A pressure sensor sits in a pocket of a steel gas block and must be held down on a metal sealing ring. This part does the holding. Heights are from the block's top face, on the sensor's axis.

- Pocket thread: M14 × 1, 6.8 mm deep from the top.
- It presses on a keyed washer, 12.8 mm across with a 9.2 mm hole, whose upper face lies at −5.5. The washer takes the torque.
- The sensor's barrel, 9 mm across, passes through it to +5, with leads leaving upward.
- A bracket fitted later leaves a space 15 mm wide and 11 mm high.
- Load: the ring's crush, plus 1 MPa over 8 mm, about 50 N.
- Dry side, indoors, 5 to 50 °C. Tightened from above; 1,500 a year.

A hollow screw does this: it threads into the pocket and lets the barrel and leads through. It stays dry, so free-cutting 303 serves, turned from bar and passivated.

The thread is 5.5 mm long and ends level with the block's top. Above it comes a 12.6 mm neck, smaller than the thread's root, so the threading tool can run out. The hexagon starts 2 mm over the block and is 3.5 mm high. At 12 mm across flats its corners measure 13.9 mm, so it fits within the thread's own 14 mm and inside the bracket's opening.

The 9.2 mm bore leaves 0.1 mm round the barrel. At the neck 1.7 mm of wall remains, 58 mm² in all, so the 50 N from proof pressure adds less than 1 MPa.

The part in OpenSCAD (millimetres):

```openscad
// Retainer, upright. z = 0 is its lower face, on the washer, 5.5 mm below the block's top.

$fn = 96;

SENSOR_TAP = 14;
RETAINER_L = 11;
RETAINER_BORE = 9.2;
RETAINER_AF = 12;
RETAINER_THREAD_L = 5.5;
RETAINER_NECK = 12.6;
RETAINER_HEX = 7.5;
CHAMFER = 0.6;
eps = 0.01;

module rod(d, z0, z1) {
    translate([0, 0, z0])
        cylinder(d = d, h = z1 - z0);
}

module hexagon(across, z0, z1) {
    translate([0, 0, z0])
        cylinder(d = across / cos(30), h = z1 - z0, $fn = 6);
}

module retainer() {
    difference() {
        union() {
            cylinder(d1 = SENSOR_TAP - 2 * CHAMFER, d2 = SENSOR_TAP, h = CHAMFER);
            rod(SENSOR_TAP, CHAMFER, RETAINER_THREAD_L);
            rod(RETAINER_NECK, 0, RETAINER_HEX);
            hexagon(RETAINER_AF, RETAINER_HEX, RETAINER_L);
        }
        rod(RETAINER_BORE, -eps, RETAINER_L + eps);
    }
}

retainer();
```
